Needed: 400 a year, two for each robot wrist. The pin stands in the aluminium cover of a gear chamber and carries an idler gear between two spur gears.

Measured from the cover's inner face into the chamber:
- The cover is 12 mm thick and has a blind seat of 25.00 mm, 9 mm deep.
- The gear lies from 5 to 19 mm. It turns on a ball bearing 15 x 35 x 11, from 6.5 to 17.5 mm, which the pin must hold both ways.
- On the cover's side the gear's opening is 31 mm wide.
- The opposite wall is at 29 mm and offers no support.
- The two tooth forces add up to 1.6 kN across the pin.
- The pin must stay tight and square in the cover when the wrist is 60 K warmer than at assembly.

With no support at the far end, the pin is a short cantilever, and its foot matters most.

The foot is 25.07 mm, pressed 8.5 mm deep into the 25.00 mm seat. Aluminium grows faster than steel, by 25 × 11 × 10⁻⁶ × 60 = 0.017 mm over the rise, so about 0.05 mm of the 0.07 remains. A 30 mm collar, 3 mm thick, rests on the cover's face and keeps the pin square.

A 20 mm step follows, well inside the gear's 31 mm opening, and its shoulder stops the bearing at 6.5 mm. The journal is 15.01 mm. A groove beyond the bearing takes a circlip.

The load acts 5.5 mm from the journal's root: 1,600 × 5.5 / 331 = 27 MPa, low for 42CrMo4. Every surface is round, so the pin is turned, then ground on its fits.

The part in build123d (millimetres):

```python
"""Idler pin. The cover's inner face is at z = 138; z rises into the cover, so the chamber lies below."""

import math
from typing import NamedTuple
from build123d import *

SEAT_FIT = 0.01  # k5, under the inner ring of a bearing


class Turned(NamedTuple):
    """(diameter, z) outside and inside, z rising; grooves: (diameter, z0, z1)."""
    outside: list
    inside: list = []
    grooves: list = []


def sign(way):
    return -1 if way[0] == "-" else 1


def spot(way, level, at=(0, 0)):
    """The point at `level` on an axis; `at` holds the other two coordinates in the order x, y, z."""
    u, v = at
    return Vector({"X": (level, u, v), "Y": (u, level, v), "Z": (u, v, level)}[way[-1]])


def along(way, level=0, at=(0, 0), spin=0):
    """Lays a piece's z along `way`."""
    plane = Plane(spot(way, level, at), x_dir=(0, 1, 0) if way[-1] == "X" else (1, 0, 0), z_dir=spot(way, sign(way)))
    return plane.location * Rot(0, 0, spin)


def stepped(start, *steps, lead=0.5, bore=False):
    """A turned contour from (diameter, end) steps, with every outer corner chamfered."""
    way, points = (-1 if bore else 1), []
    for k, (d, end) in enumerate(steps):
        free = [not 0 <= n < len(steps) or way * (d - steps[n][0]) > 4 * lead for n in (k - 1, k + 1)]
        points += [(d - way * 2 * lead, start), (d, start + lead)] if free[0] else [(d, start)]
        points += [(d, end - lead), (d - way * 2 * lead, end)] if free[1] else [(d, end)]
        start = end
    return points


def outline(points):
    """A face through corners (u, v) or (u, v, radius)."""
    turns = []
    if sum(a[0] * b[1] - a[1] * b[0] for a, b in zip(points, points[1:] + points[:1])) < 0:
        points = points[::-1]
    for a, b, c in zip(points[-1:] + points[:-1], points, points[1:] + points[:1]):
        corner = Vector(b[:2])
        if len(b) < 3 or not b[2]:
            turns.append([corner])
            continue
        back, on = (Vector(a[:2]) - corner).normalized(), (Vector(c[:2]) - corner).normalized()
        half = math.radians(back.get_angle(on)) / 2
        leg = b[2] / math.tan(half)
        turns.append([corner + back * leg, corner + (back + on).normalized() * (b[2] / math.sin(half) - b[2]), corner + on * leg])
    edges = []
    for turn, following in zip(turns, turns[1:] + turns[:1]):
        edges += [Edge.make_three_point_arc(*turn)] if len(turn) == 3 else []
        edges += [Edge.make_line(turn[-1], following[0])] if (turn[-1] - following[0]).length > 1e-6 else []
    return Face(Wire(edges))


def oblong(u0, u1, v0, v1, radius=0):
    return outline([(u0, v0, radius), (u1, v0, radius), (u1, v1, radius), (u0, v1, radius)])


def revolved(profile):
    return Solid.revolve(Plane.XZ * outline(profile), 360, Axis.Z)


def holes(*tables):
    for h in tables:
        r, core = (h.d if "tap" in h.kind or "ream" in h.kind else h.drill) / 2, h.drill / 2
        mouth = [(h.counterbore / 2, 0), (h.counterbore / 2, -h.sink), (r, -h.sink)] if h.sink else [(r, 0)]
        foot = [(core, -h.depth), (core, -h.drill_depth), (0, -h.drill_depth - 0.6 * core * (h.drill <= 25))] if h.drill_depth > h.depth else [(0, -h.depth)]
        tool = revolved([(0, 0), *mouth, (r, -h.depth), *foot])
        add([along(h.way, h.level, at) * tool for at in h.at], mode=Mode.SUBTRACT)


def lathed(shape):
    core = shape.inside or [(0, shape.outside[0][1]), (0, shape.outside[-1][1])]
    revolve(Plane.XZ * outline([(d / 2, z) for d, z in shape.outside + core[::-1]]), Axis.Z)
    for d, z0, z1 in shape.grooves:
        revolve(Plane.XZ * oblong(d / 2, d, z0, z1), Axis.Z, mode=Mode.SUBTRACT)


def turned(shape, *tables):
    with BuildPart() as part:
        lathed(shape)
        holes(*tables)
    return part.part


CHEEK_OUT = 138
IDLER_SEAT, IDLER_TIGHT = 25, 0.07  # the pin's foot stays tight in its aluminium cover when the wrist is hot
IDLER_PIN = Turned(stepped(117, (15 + SEAT_FIT, 131.5), (20, 135), (30, CHEEK_OUT), (IDLER_SEAT + IDLER_TIGHT, CHEEK_OUT + 8.5)), [], [(14.3, 119.4, 120.5)])

result = turned(IDLER_PIN)
```
